Design the upper die of pliers that crimp three sizes of insulated terminal, barrel and sleeve side by side. Coordinates start at the jaw pivot, x toward the handle. The lower die's nests are centred at x = −41.5, −32.5 and −22.3, with mouths 7.2, 7.5 and 9.6 mm wide at the stop plane y = 2.3. Their sides close in at 15°, and their barrel floors lie at y = −1.7, −1.8 and −2.35. Closed barrel heights are 2.1, 2.6 and 3.65 mm, and the forces 4, 6 and 8 kN. Two frame plates, 8 mm apart forward of x = −16, hold the die above y = 6. They have holes for 4 mm dowels at (−37.5, 10) and (−23.5, 10) and for an M3 screw from each side at (−30.5, 10). Yearly quantity: 50,000.

Three shaped punches with reliefs would take long to mill, so the die is investment cast in 42CrMo4, hardened to 48 HRC and phosphated. The working faces stay as cast; only the holes are machined, and the dowel holes are honed to 3.99 mm for a press fit.

Each punch enters its nest with 0.25 mm at each side and ends in two horns, 2.7 mm below the stop plane, which curl the terminal inward. The hollows between them lie at y = 0.4, 0.8 and 1.3, which gives the closed heights. A 2.4 mm relief, 1 mm deep, parts the 8 mm width into two 2.8 mm lands for barrel and sleeve.

The tang behind the punches fills the space between the plates and starts at x = −18.5, clear of their bends. An 8 kN crimp lies behind the rear dowel and loads it with 8 × 15.2 / 14 = 8.7 kN, or 345 MPa in double shear, which a hardened dowel stands.

The part in CadQuery (millimetres):

```python
"""Fixed die."""

from math import radians, tan
import cadquery as cq

DIE_T = 8
NOSE_X, DIE_BACK, DIE_Y = -46.5, -15, -0.5
THROAT = 6.5  # from the dies' centre line to the plates
DIE_SCREW_X, DIE_ROW, DIE_PIN_PITCH = -30.5, 10.5, 7
SCREW_D = 3
DOWEL_SEAT = 3.99
DIE_TANG = [(-18.5, THROAT - 0.2, 0.6), (-18.5, 13, 2), (-25, 18, 2), (-35, 18, 2), (NOSE_X, 11, 1)]
STOP_Y, HORN_Y, FLANK, DIE_PLAY = 2.3, -0.4, 15, 0.25
NESTS = [(-41.5, 7.2, 0.4, 2.1), (-32.5, 7.5, 0.8, 2.6), (-22.3, 9.6, 1.3, 3.65)]
RELIEF = (2.4, 1.4, 1)  # width, width of its floor, depth: parts the lands that crimp barrel and insulation


def outline(plane, corners):
    """A closed wire from corners (x, y, radius)."""
    points = [cq.Vector(x, y) for x, y, _ in corners]
    start = (points[-1] + points[0]) * 0.5
    wire = plane.moveTo(start.x, start.y)
    for i, (_, _, r) in enumerate(corners):
        corner = points[i]
        before = (points[i - 1] - corner).normalized()
        after = (points[(i + 1) % len(points)] - corner).normalized()
        length = r / tan(before.getAngle(after) / 2)
        a, b = corner + before * length, corner + after * length
        wire = wire.lineTo(a.x, a.y).tangentArcPoint((b.x, b.y), relative=False)
    return wire.close()


def die_holes(side):
    """The screw and the two pins of the fixed (1) or the moving (-1) die."""
    y = DIE_Y + side * DIE_ROW
    return (DIE_SCREW_X, y), [(DIE_SCREW_X + k * DIE_PIN_PITCH, y) for k in (-1, 1)]


def nest_half(mouth, y):
    return mouth / 2 - (STOP_Y - y) * tan(radians(FLANK))


def about(x, half):
    return [(x - w, y, r) for w, y, r in half] + [(x + w, y, r) for w, y, r in half[::-1]]


def die_plan(side, face):
    """A die's outline as a face: its working face from the nose backward, then its tang."""
    back = [(DIE_BACK, DIE_Y + side * (THROAT - 1.3), 0.6), *[(x, DIE_Y + side * y, r) for x, y, r in DIE_TANG]]
    return [(NOSE_X, STOP_Y, 0.3), *face, (DIE_BACK, STOP_Y, 0.3), *back]


def relief(x, y, half, side):
    """A groove along the crown (1) or the floor (-1) of a nest, with sloping walls that flare the crimp."""
    top, floor, depth = RELIEF
    wall = [(y - 2 * side, top / 2), (y, top / 2), (y + side * depth, floor / 2)]
    return (
        cq.Workplane("YZ", origin=(x - half, 0, 0))
        .polyline(wall + [(u, -v) for u, v in wall[::-1]])
        .close()
        .extrude(2 * half)
    )


def fixed_die_casting():
    """Three hollow-faced punches between the stop faces, each with two ridges."""
    face, reliefs = [], []
    for x, mouth, crown, _ in NESTS:
        horn = nest_half(mouth, HORN_Y) - DIE_PLAY
        face += about(x, [(mouth / 2 - DIE_PLAY, STOP_Y, 0.3), (horn, HORN_Y, 0.25), (horn - 0.6, HORN_Y, 0.25), (horn - 1.4, crown, 1.3)])
        reliefs.append(relief(x, crown, horn - 0.9, 1))
    die = outline(cq.Workplane("XY", origin=(0, 0, -DIE_T / 2)), die_plan(1, face)).extrude(DIE_T)
    for groove in reliefs:
        die = die.cut(groove)
    return die


casting = fixed_die_casting()
side = 1

screw, pins = die_holes(side)

result = (
    casting.copyWorkplane(cq.Workplane("XY", origin=(0, 0, DIE_T / 2)))
    .pushPoints([screw])
    .hole(SCREW_D)
    .copyWorkplane(cq.Workplane("XY", origin=(0, 0, DIE_T / 2)))
    .pushPoints(pins)
    .hole(DOWEL_SEAT)
)
```
